A caster's brake leaf rocks on a 5 mm rivet. This spring lifts the leaf clear of the wheels when the pedal is released. Positions are from the rivet's axis.
- Torque: at least 0.25 Nm with the leaf at rest. Braking winds the spring a further 7.2 degrees.
- Fixed end: bears up against a flat deck 7 mm above the axis, about 8 mm ahead. It gets there through a slot in the leaf, 2.4 mm wide and 1.7 mm off the middle.
- Moving end: bears up against the leaf's sloping underside, about 9.6 mm behind the axis and 1.5 mm above it.
- Room: the leaf is 4.7 mm above the axis and the treads pass 4.6 mm below.
- 200,000 a year, indoors and damp.

With less than 5 mm round the rivet, a torsion spring coiled on the rivet itself is the natural fit. It needs no seat of its own.

The wire is 1.6 mm spring steel, in two coils of 7.1 mm mean diameter. The outside radius is 4.35 mm, which leaves 0.25 mm to the treads. The 5.5 mm bore keeps the coils free on the rivet when braking winds them tighter.

Counting the legs as a quarter turn, the rate is 206,000 × 1.6⁴ / (10.8 × 7.1 × 2.27), about 7,750 Nmm a turn. Wound 16 degrees in fitting, it gives about 0.3 Nm.

Both legs are straight, 8.9 mm under the leaf and 9.3 mm under the deck. They leave opposite ends of the coil, 1.7 mm either side of the middle, so the deck leg meets its slot. The spring is coiled, zinc plated and baked.

The model, in CadQuery:

```python
"""Return spring, drawn as fitted with the leaf at rest: already wound 16 degrees.

Coil it with the legs at 164 degrees on the +x side; fitting brings them into line.
The rivet's axis is z. Up in the caster lies 18 degrees from +x toward +y.
"""

import cadquery as cq

WIRE_D, COIL_R, COIL_PITCH, COILS = 1.6, 3.55, 1.7, 2
COIL_END = COILS * COIL_PITCH / 2
SPRING_LEGS = (8.9, 9.3)

helix = cq.Wire.makeHelix(
    COIL_PITCH, 2 * COIL_END, COIL_R, center=cq.Vector(0, 0, -COIL_END)
)
coil = (
    cq.Workplane("XZ")
    .center(COIL_R, -COIL_END)
    .circle(WIRE_D / 2)
    .sweep(cq.Workplane(obj=helix), isFrenet=True)
)
lower_leg = (
    cq.Workplane("XZ")
    .center(COIL_R, -COIL_END)
    .circle(WIRE_D / 2)
    .extrude(SPRING_LEGS[0])
)
upper_leg = (
    cq.Workplane("XZ")
    .center(COIL_R, COIL_END)
    .circle(WIRE_D / 2)
    .extrude(-SPRING_LEGS[1])
)
spring = coil.union(lower_leg).union(upper_leg)

result = spring
```
